In a syringe pump, a slider runs on a rail along a steel deck, driven by a lead screw. This part carries the screw's free end and stops the slider. Datum: x = 0 at the stop plane, positive toward the slider; y = 0 under the screw, positive to the rear; z = 0 on the deck.

- Deck: 4.5 mm holes at x -6, y -54 and 13.5, reached from below. It is flat from y -65 to 19 and as far as x -13.8.
- Bearing: 13 mm outside, fixed on the screw, axis at z 9, from x -5.5 to -0.5. It must be free to slide 0.5 mm either way; the screw's far end takes all thrust.
- Side load on the screw: up to 45 N while it drives the slider.
- The slider's face, y -48 to 8.5 and z 10 to 36 (from z 1.2 behind y -26), arrives by hand with up to 20 N. Past x = 0 its carriage would leave the rail.
- Its 14 mm button, then centred at x 15, z 9, y 10.7 to 12.7, stays clear.
- Drips, 70% ethanol.
- 400 yearly.

Two jobs meet in one block: a floating bearing seat and a flat stop face. At 400 a year I mill it from 6061-T6 and hard anodise it, with the seat masked to keep its fit.

- **Seat.** It is 13 mm in diameter and 6.5 mm deep. The bearing ends at 5.5 mm, so 1 mm stays free behind it and the screw can't push on the block. The seat is blind: 5.5 mm of metal closes it to drips from outside.
- **Body.** It is 12 mm thick and 20 mm high, which leaves 4.5 mm above the bearing. The rear face ends at y 19, where the deck's bend begins.
- **Fixing.** Two M4 threads, 9.5 mm deep, open downward. The screws have 0.25 mm of play any way in the deck's holes, for lining the screw up with the rail.
- **Shape.** The middle is lowered to 12 mm, with 3.5 mm inside corners that a 6 mm cutter can sweep. A lug at the rear reaches 6.5 mm inward and stays 1.5 mm short of the button.

CAD program (FreeCAD, mm):

```python
"""End block."""

import FreeCAD as App
import Part
from FreeCAD import Vector

WIDTH = 200
BREAK = 0.4  # broken edges of the milled blocks
BLOCK_FRONT = -63
BLOCK_REAR = 19
TAP_DEPTH = 9.5
END_L, END_H, END_R = 12, 20, 8
DIP_FRONT, DIP_REAR, DIP_FLOOR, DIP_R = -45, -9, 12, 3.5
LUG_L, LUG_Y = 6.5, 11
END_SCREWS = [(-END_L / 2, y) for y in (-54, 13.5)]
SCREW_Z = 9
BEARING_D = 13
END_SEAT = 6.5


def end_block_outline():
    corners = [(BLOCK_FRONT, 0), (BLOCK_REAR, 0), (BLOCK_REAR, END_H), (DIP_REAR, END_H), (DIP_REAR, DIP_FLOOR),
               (DIP_FRONT, DIP_FLOOR), (DIP_FRONT, END_H), (BLOCK_FRONT, END_H)]
    points = [Vector(-END_L, y, z) for y, z in corners]
    return Part.Face(Part.makePolygon(points + points[:1]))


def edges_across(shape, y):
    """The edges along X at this y."""
    return [e for e in shape.Edges if e.BoundBox.XLength > 1 and abs(e.CenterOfMass.y - y) < 0.01]


block = end_block_outline().extrude(Vector(END_L + LUG_L, 0, 0))
block = block.makeFillet(DIP_R, edges_across(block, DIP_FRONT) + edges_across(block, DIP_REAR))
block = block.makeFillet(END_R, [e for e in edges_across(block, BLOCK_REAR) if e.CenterOfMass.z > END_H / 2])

# leaves the lug at the rear
block = block.cut(Part.makeBox(LUG_L, WIDTH, END_H, Vector(0, LUG_Y - WIDTH, 0)))
block = block.makeChamfer(BREAK, [e for e in block.Edges if e.BoundBox.XMax < -END_L + 0.01])

# the bearing floats here
holes = [Part.makeCylinder(BEARING_D / 2, END_SEAT, Vector(0, 0, SCREW_Z), Vector(-1, 0, 0))]
holes += [Part.makeCylinder(2, TAP_DEPTH, Vector(x, y, 0)) for x, y in END_SCREWS]

result = block.cut(holes).removeSplitter()
Part.show(result)
```
